Small pliers and thread snips hang on the walls of a plywood hobby cabinet, two on the outside of one end and one inside on the back. One hook design serves all three places.

The wall is 3 mm thick. Each hook gets an upright slot for a tab 20 mm high and 3 mm thick; take the slot's centre on the wall's face as datum. The tool's hanging part is 6 mm thick, and the tool is lifted on and off from above. It must not jump off when the cabinet is carried.

Load is 5 N, straight down. Keep within 30 mm of the wall's face. The cabinet lives in a dry room and is assembled by its buyer with wood glue. At three per cabinet we need 9,000 a year.

A J-shaped hook in thin solid wood would have short grain somewhere round the bend. Plywood has layers both ways, so the hook is laser-cut from 3 mm plywood, small enough to nest in the spaces between larger panels.

A 20 mm tab fills the wall's slot and is glued. The stem is 35 mm high and 6 mm deep, and lies against the wall above and below the tab, which resists tipping.

The gap is 14 mm for a 6 mm tool, so the tool drops in easily. The tip stands 13 mm above the bottom of the bowl and keeps the tool on when the cabinet is moved. The whole hook stands out 24 mm.

The bowl is 4 mm thick. With 5 N bearing 6 mm outside its lowest point, the stress there is 30 / 8 = 3.8 MPa. The tip is fully rounded.

The part in CadQuery (millimetres):

```python
"""Hook.

x runs out from the wall's face, y up. The origin is at the foot of the stem, 17.5 mm below the slot's centre.
"""

import cadquery as cq

T = 3  # plywood
HOOK_H, HOOK_STEM, HOOK_GAP, HOOK_W, HOOK_TIP, HOOK_TAB, HOOK_R = 35, 6, 14, 4, 17, 20, 4
HOOK_OUT = HOOK_STEM + HOOK_GAP + HOOK_W

bowl = HOOK_GAP / 2 + HOOK_W
centre = HOOK_OUT - bowl

hook = (
    cq.Workplane("XY")
    .moveTo(centre, 0)
    .lineTo(0, 0)
    .lineTo(0, HOOK_H)
    .lineTo(HOOK_STEM, HOOK_H)
    .lineTo(HOOK_STEM, bowl)
    .threePointArc((centre, HOOK_W), (HOOK_OUT - HOOK_W, bowl))
    .lineTo(HOOK_OUT - HOOK_W, HOOK_TIP - HOOK_W / 2)
    .threePointArc((HOOK_OUT - HOOK_W / 2, HOOK_TIP), (HOOK_OUT, HOOK_TIP - HOOK_W / 2))
    .lineTo(HOOK_OUT, bowl)
    .tangentArcPoint((centre, 0), relative=False)
    .close()
    .extrude(T / 2, both=True)
    .edges("|Z and >Y")
    .edges(">X")
    .fillet(HOOK_R)
)

tab = cq.Workplane("XY").box(T, HOOK_TAB, T).translate((-T / 2, HOOK_H / 2, 0))

result = hook.union(tab)
```
